This panel closes the rear of a tall instrument head that rides on a lift's carriage. Datum: the middle of the head's foot, on the panel's rear face; x runs to the right as seen from the front.

The carriage behind it has M6 threads at x = ±97, heights 45, 165, 235 and 355 mm. A 4 mm mounting plate, 218 mm wide, lies in front of the panel on the same screws and carries the weight, 37 kg in all. The frame's side walls, 4 mm thick, stand along both its long edges and are welded to the panel's front. Screws or studs end at that plate's rear face, or up to 1 mm behind it, at:

- M4: (-25, 297), (25, 83), (-15, 577), (15, 363), (57, 818.5), (-57, 781.5)
- M3: (±55, 645), (±55, 715)

An energy chain's bracket is held by M5 screws at x = 149 and 177, height 868. Its cables and hose enter above it, at (163, 922), in a bundle 42 mm wide. The head's front shell is 420 mm wide and 943 high; its edges stop 21.5 mm ahead of the datum face. Damp air. 40 needed a year.

The weight goes through the mounting plate, so this panel is only squeezed between it and the carriage. Its own work is to close the head and hold the chain's end. Aluminium 5052, 2 mm, is enough, laser-cut to 943 mm high and folded to 420 wide.

Both long edges fold forward 21 mm. They stiffen the parts beyond the mounting plate, where the chain hangs, and meet the shell's edges with a 0.5 mm gap.

Eight 6.6 mm holes pass the carriage screws. Clearance holes of 5.5 mm lie behind the M4 and M3 points alike, so that no screw tip holds the two plates apart. The usual 3.4 mm would be too tight for the M3 studs: it leaves them 0.2 mm all round, while the panel can sit 0.3 mm off its carriage screws when it is welded in. At 5.5 mm they have 1.25 mm. The cable opening is a 58 × 26 mm slot with round ends, which leaves room for an edge grommet. The panel is welded into the head's frame and coated with it.

The model, in build123d:

```python
"""Head back."""

from build123d import *

UP = (0, 0, 1)
BACK = (0, 1, 0)
SIDES = (1, -1)
CLEAR = {3: 3.4, 4: 4.5, 5: 5.5, 6: 6.6, 8: 9, 10: 11, 12: 13.5}
SKIN = 2


def grid(xs, ys):
    return [(x, y) for x in xs for y in ys]


def pair(size):
    return (size, -size)


TRAY_Y = -482
STAGE_Z = 360
CARRIAGE_Y = 195
CARRIAGE_HOLES = grid(pair(97), (-155, -35, 35, 155))
CHAIN_X = 163
CHAIN_HOLE = 14
CHAIN_END = 12
CHAINS = {"left": (-CHAIN_X, 1850, 1800, 945), "right": (CHAIN_X, 1885, 1235, 595)}  # x, fixed end, moving end, bottom of the loop
GEAR_SLOT_H = 250
EAR = 7
TRAY_UNITS = {
    "Compressor": ((250, 120, 140), [(105, TRAY_Y, 90)]),
    "Air receiver": ((250, 124, 140), [(-103, -510, 90)]),
    "Regulator": ((56, 48, 125), [(-103, -340, 0)]),
    "Aftercooler": ((200, 76, 50), [(2, -520, 90)]),
}
FUSE_ROW, DRIVE_ROW, CONTROL_ROW = 38, 146, 340
GEAR_UNITS = {
    "Main fuse": ((60, 32, 30), [(-205, FUSE_ROW, 0)]),
    "Fuse block": ((76, 36, 40), [(-100, FUSE_ROW, 0)]),
    "Main contactor": ((56, 50, 62), [(0, FUSE_ROW, 0)]),
    "Drive fuse block": ((96, 50, 40), [(108, FUSE_ROW, 0)]),
    "Charge fuse": ((44, 28, 26), [(215, FUSE_ROW, 0)]),
    "Servo drive": ((130, 86, 38), [(138 - 92 * k, DRIVE_ROW, 90) for k in range(4)]),
    "Safety relay": ((132, 66, 90), [(-219, DRIVE_ROW, 90)]),
    "Reserve battery": ((86, 56, 48), [(219, DRIVE_ROW, 90)]),
    "Control fuse block": ((76, 36, 40), [(165, GEAR_SLOT_H, 0)]),
    "Computer": ((190, 130, 56), [(-142, CONTROL_ROW, 0)]),
    "Converter 24 V": ((90, 74, 36), [(150, CONTROL_ROW, 90)]),
    "Converter 12 V": ((70, 56, 26), [(222, CONTROL_ROW, 90)]),
}
HEAD_UNITS = {
    "Head receiver": ((200, 100, 106), [(0, 190, 90)]),
    "Valve manifold": ((200, 60, 58), [(0, 470, 90)]),
    "Converter 6 V": ((100, 74, 36), [(0, 800, 0)]),
}
UNITS, HEAVY_UNITS = {**TRAY_UNITS, **GEAR_UNITS, **HEAD_UNITS}, ("Compressor", "Computer")
BOARD_HOLES = grid(pair(55), pair(35))
HEAD_BOARD_Z = 680
HEAD_W = 420
HEAD_H = 943
HEAD_Z = 355
HEAD_RIM = 21
HEAD_PORT_Z = 922
HEAD_PORT = (58, 26)
FROM_TOP = (Align.CENTER, Align.CENTER, Align.MAX)


def on(point, way):
    """The place at a point whose z axis points that way."""
    return Plane(origin=point, z_dir=way).location


def bore(points, out, d, depth):
    """Holes from points on a face that looks toward out."""
    with Locations(*[on(p, out) for p in points]):
        Cylinder(d / 2, depth, align=FROM_TOP, mode=Mode.SUBTRACT)


def outline(plane, points, radii=None):
    """A polygon on a plane; radii rounds the corners that it numbers."""
    with BuildSketch() as shape:
        with BuildLine():
            Polyline(*points, close=True)
        make_face()
        for k, r in (radii or {}).items():
            fillet(shape.vertices().sort_by_distance((*points[k], 0))[0], r)
    return plane * shape.sketch


def folded(plane, points, t, r=None):
    """The section of a bent sheet that lies to the left of a line; r is the inside radius."""
    line = [Vector(p) for p in points]
    ways = [(b - a).normalized() for a, b in zip(line, line[1:])]
    lefts = [Vector(-w.Y, w.X) for w in ways]
    inner = [p + (a + b) * (t / (1 + a.dot(b))) for p, a, b in zip(line, lefts[:1] + lefts, lefts + lefts[-1:])]
    radii = {}
    for k, (a, b) in enumerate(zip(ways, ways[1:]), 1):
        turns_left = a.cross(b).Z > 0
        radii[k], radii[2 * len(line) - 1 - k] = (r or t) + t * turns_left, (r or t) + t * (not turns_left)
    return outline(plane, [(p.X, p.Y) for p in line + inner[::-1]], radii)


def ears(name):
    """The screw holes of a boxed unit, in its own frame: two, or four on a heavy one."""
    length, width, _ = UNITS[name][0]
    corners = grid(pair(length / 2 + EAR), pair(width / 4))
    return corners if name in HEAVY_UNITS else corners[::3]


def unit_places(name):
    return [Location((x, y, 0), (0, 0, turn)) for x, y, turn in UNITS[name][1]]


def ear_points(names):
    """Those holes for all copies of the units, on the plate that carries them."""
    return [tuple((place * Pos(*e)).position)[:2] for name in names for place in unit_places(name) for e in ears(name)]


def chain_holes(name, moving):
    """The x, and the height above the floor, of the two screws at one end of an energy chain; the head's foot is at HEAD_Z."""
    x, fixed_end, moving_end, _ = CHAINS[name]
    return [(x + s * CHAIN_HOLE, (moving_end if moving else fixed_end) - CHAIN_END) for s in SIDES]


def head_screws():
    """The x and z at which the head is screwed to the carriage."""
    return [(x, STAGE_Z + CARRIAGE_Y + y - HEAD_Z) for x, y in CARRIAGE_HOLES]


half = HEAD_W / 2
with BuildPart() as back:
    extrude(folded(Plane.XY, [(half, -HEAD_RIM), (half, 0), (-half, 0), (-half, -HEAD_RIM)], SKIN), HEAD_H, dir=UP)
    bore([(x, 0, z) for x, z in head_screws()], BACK, CLEAR[6], SKIN)
    bore([(x, 0, z - HEAD_Z) for x, z in chain_holes("right", True)], BACK, CLEAR[5], SKIN)
    bore([(x, 0, HEAD_BOARD_Z + z) for x, z in BOARD_HOLES], BACK, CLEAR[5], SKIN)  # wide of the M3 studs, as the panel can sit off its screws
    bore([(x, 0, z) for x, z in ear_points(HEAD_UNITS)], BACK, CLEAR[5], SKIN)
    with BuildSketch(Plane.XZ):  # the chain's cables come in here
        with Locations((CHAIN_X, HEAD_PORT_Z)):
            SlotOverall(*HEAD_PORT)
    extrude(amount=SKIN, mode=Mode.SUBTRACT)

result = back.part
```
